Baseboard for a desktop hot-air engine. Datum: centre of its top face, x along the length.

- Frame: sole 35.5 × 12.4 mm at (19.5, 2.5). Its M3 screw reaches 13 mm below the top face and takes a 9 × 0.8 mm washer and a 4 mm lock nut. Two pegs, 3 mm across and 3 mm long, stand 29 mm apart in x.
- Generator cradle at (21, −25): two 2.2 × 13 mm screws from below, 15 mm apart in x, at least 6 mm into the cradle.
- Lamp: 30 mm across, 31.8 mm to the wick's top, at (−63.5, −13.5). The hot tube's underside is 32.5 mm up. Keep 4 to 6 mm between them, and stop the lamp sliding.
- Parts above span x −79 to 90 and y −43 to 31.
- Four stick-on feet, 12 × 2 mm.
- 20 N down at (62.5, 16.5).
- At most 200 × 100 mm and 200 g; indoor use; 10,000 a year.

The parts above set the plan: 180 × 90 mm just covers them. I choose beech, routed and varnished. At 14 mm thick it weighs about 150 g.

The frame's nut and the cradle's screws hide underneath. A 10 mm counterbore 7 mm deep leaves 7 mm of wood under the frame. Washer and nut take 4.8 mm more, so the 13 mm of screw ends 1.2 mm past the nut and 1 mm inside the board. The cradle's counterbores are 7.5 mm deep, which leaves 6.5 mm of each screw for the cradle.

Peg holes are 3.3 mm wide and 4 mm deep, so the pegs never bottom. The lamp recess is 35 mm wide for easy lifting, and its 4.5 mm depth puts the wick 5.2 mm under the tube.

The top edge has a 6 mm radius round a field raised 1.5 mm. The underside's 1.5 mm radius stops where feet set 7.5 mm in from the edges begin.

CAD program (CadQuery, mm):

```python
"""Base. Its underside is at z = 0; the brief's datum, the top face, is at z = BASE_T."""

import cadquery as cq

BASE_L, BASE_W, BASE_T = 180, 90, 14
FIELD_INSET, FIELD_H, FIELD_R = 7, 1.5, 1
EDGE_R, CORNER_R, UNDER_R = 6, 2, 1.5
RECESS_D = 35
RECESS_DEPTH = 4.5  # the lamp lifts out with its wick clear of the hot tube
NUT_BORE = 10
NUT_DEPTH = 7
SCREW_HOLE, SCREW_BORE, SCREW_DEPTH = 2.4, 5, 7.5  # under the cradle
FRAME_X, FRAME_Y = 19.5, 2.5
OFFSET = 16  # from the frame's middle plane to each cylinder's axis
LAMP_X = -63.5
GEN_X = 21
CRADLE_Y = -25
M3_CLEAR = 3.4
PEG_L = 3
PEG_PITCH = 29
PEG_HOLE = 3.3
CRADLE_SCREWS = 15

outline = (
    cq.Workplane("XY")
    .rect(BASE_L, BASE_W)
    .extrude(BASE_T)
    .edges("|Z")
    .fillet(CORNER_R)
)
field = cq.Workplane("XY").box(
    BASE_L - 2 * FIELD_INSET,
    BASE_W - 2 * FIELD_INSET,
    BASE_T,
    centered=(True, True, False),
)

base = (
    cq.Workplane("XY")
    .box(BASE_L, BASE_W, BASE_T - FIELD_H, centered=(True, True, False))
    .faces(">Z")
    .edges()
    .fillet(EDGE_R)
    .intersect(outline)
    .faces("<Z")
    .edges()
    .fillet(UNDER_R)
    .union(field)
    .faces(">Z")
    .edges()
    .fillet(FIELD_R)
)

base = (
    base.faces(">Z")
    .workplane(origin=(LAMP_X, FRAME_Y - OFFSET, BASE_T))
    .hole(RECESS_D, RECESS_DEPTH)
)
base = (
    base.faces(">Z")
    .workplane(origin=(FRAME_X, FRAME_Y, BASE_T))
    .rarray(PEG_PITCH, 1, 2, 1)
    .hole(PEG_HOLE, PEG_L + 1)
)
base = (
    base.faces("<Z")
    .workplane(origin=(FRAME_X, FRAME_Y, 0))
    .cboreHole(M3_CLEAR, NUT_BORE, NUT_DEPTH)
)
base = (
    base.faces("<Z")
    .workplane(origin=(GEN_X, CRADLE_Y, 0))
    .rarray(CRADLE_SCREWS, 1, 2, 1)
    .cboreHole(SCREW_HOLE, SCREW_BORE, SCREW_DEPTH)
)

result = base
```
